- Joins one landing leg to the underside of a quadcopter's frame.
- Datum: aircraft's centre plane (x = 0), leg's middle (y = 0), frame's underside (z = 0), mm.
- Frame: 1.5 mm sheet, backed by standoffs with M3 threads at (47.5,±9.5) and (56.5,0).
- Leg: flat strip, 33 wide at the top. Its inner face meets the frame at x = 69 and leans out 17.3° from vertical. It has four M3 clearance holes, 13 and 29 down the leg and 9 either side of its middle; screws enter from outside.
- Worst landing: 400 N upward at the foot, x = 115.
- Room: 38 wide, and 18 deep inside x = 61, for a cover.
- Grass and damp. 240 a year.

The load is mostly bending. The thin sheet props little outside its standoffs, so I count the whole lever from the foot to the outer frame screw, 58.5 mm: 400 x 58.5 = 23.4 N m.

I mill it from 6061-T6 as an L-profile, 28 mm wide and 6 thick. Across the outer screw 24.6 mm of width remains, a modulus of 148 mm³, which gives about 160 MPa against a yield near 240. At 5 mm it would be about 230, with no margin left.

Milling gives the 17.3° lean directly and a sharp outer corner, so leg and frame both bear right up to the joint. The inner corner, where the bending turns, has a 5.5 mm radius.

The upper flange runs from x = 43 to 69 and has 3.4 mm holes for screws into the standoffs. The leg flange is 35 mm long, past the lower screw row. Its holes are tapped M3 through the full 6 mm, so no nuts are needed inside the cover.

CAD program (OpenSCAD, mm):

```openscad
// Leg bracket. Its x = 0 is where the leg's inner face meets the frame, 69 from the aircraft's centre plane.

$fn = 96;
eps = 0.01;

M3 = 3;
M3_CLEAR = 3.4;
LEG_X = 69;
LEG_LEAN = 17.3;
LEG_SCREWS = [13, 29];
LEG_SCREW_GAP = 18;
BRACKET_X = 43;
BRACKET_W = 28;
BRACKET_T = 6;
BRACKET_L = 35;
BRACKET_SCREWS = [[47.5, -9.5], [47.5, 9.5], [56.5, 0]];  // from the aircraft's centre plane and the leg's middle; each goes into a standoff
THROAT_R = 5.5;

LEG_HOLES = [for (s = LEG_SCREWS, y = [-1, 1]) [s, y * LEG_SCREW_GAP / 2]];

function on_leg(s, t) = [
    s * sin(LEG_LEAN) + t * cos(LEG_LEAN),
    t * sin(LEG_LEAN) - s * cos(LEG_LEAN)
];
throat = [BRACKET_T * (tan(LEG_LEAN) - 1 / cos(LEG_LEAN)), -BRACKET_T];

module profile() {
    offset(r = -THROAT_R) offset(delta = THROAT_R)
        polygon([
            [BRACKET_X - LEG_X, 0],
            [0, 0],
            on_leg(BRACKET_L, 0),
            on_leg(BRACKET_L, -BRACKET_T),
            throat,
            [BRACKET_X - LEG_X, -BRACKET_T]
        ]);
}

// A screw hole down from z = 0, through the bracket's thickness.
module screw_hole(d) {
    translate([0, 0, -BRACKET_T - 1])
        cylinder(d = d, h = BRACKET_T + 1 + eps);
}

module bracket() {
    difference() {
        rotate([90, 0, 0])
            linear_extrude(BRACKET_W, center = true)
                profile();
        for (p = BRACKET_SCREWS)
            translate([p[0] - LEG_X, p[1], 0])
                screw_hole(M3_CLEAR);
        rotate([0, 90 - LEG_LEAN, 0])
            for (hole = LEG_HOLES)
                translate(hole)
                    screw_hole(M3);
    }
}

bracket();
```
